- Keeps dust out of an electrical box that is opened for service, on a robot that moves from site to site.
- It stays on the removable panel, a flat steel plate of 304 × 236 mm with 3 mm corners.
- It meets the box's rim: sheet edges 2 mm thick, forming a rectangle of 300 × 232 mm outside, centred on the panel.
- Fixed posts stop the panel 2 mm short of the rim.
- The posts' screws pass the panel 80 mm above and below its centre, 120 mm to one side and 90 mm to the other. They have sealing washers of their own.
- Sockets and wires need the middle of the panel free.
- Indoor air, dust, some oil mist; 500 a year.

The gap is fixed at 2 mm, so the thickness decides the squeeze. Foam of 3 mm is pressed by a third, enough to follow a welded rim that isn't quite flat. Closed cells keep dust and damp from creeping through. EPDM would swell in the oil mist, so the foam is chloroprene (CR) with an adhesive back.

The outline copies the panel's, 304 × 236 mm with 3 mm corners, so the gasket is stuck on edge to edge without a jig. The band is 8 mm wide. The 2 mm rim lands on it with 2 mm to spare outside and 4 mm inside, which covers a panel that sits a little off centre. The window of 288 × 220 mm clears all four posts.

It is cut in one piece, as joints at the corners would be the first places to leak. A knife plotter cuts it from sheet without a die; a laser would burn hydrogen chloride out of chloroprene.

CAD program (CadQuery, mm):

```python
"""Panel gasket."""

import cadquery as cq

FOAM = 3
GASKET_WIDE = 8
BRIM = 2


def brim(length, width, inset=0):
    """The outline of a plate or gasket that closes a box."""
    return (
        cq.Sketch()
        .rect(length + 2 * (BRIM - inset), width + 2 * (BRIM - inset))
        .vertices()
        .fillet(3)
        .reset()
    )


BOX_WIDE = 300
BOX_HIGH = 232

window = cq.Workplane("XY").placeSketch(brim(BOX_WIDE, BOX_HIGH, GASKET_WIDE)).extrude(FOAM)

result = cq.Workplane("XY").placeSketch(brim(BOX_WIDE, BOX_HIGH)).extrude(FOAM).cut(window)
```
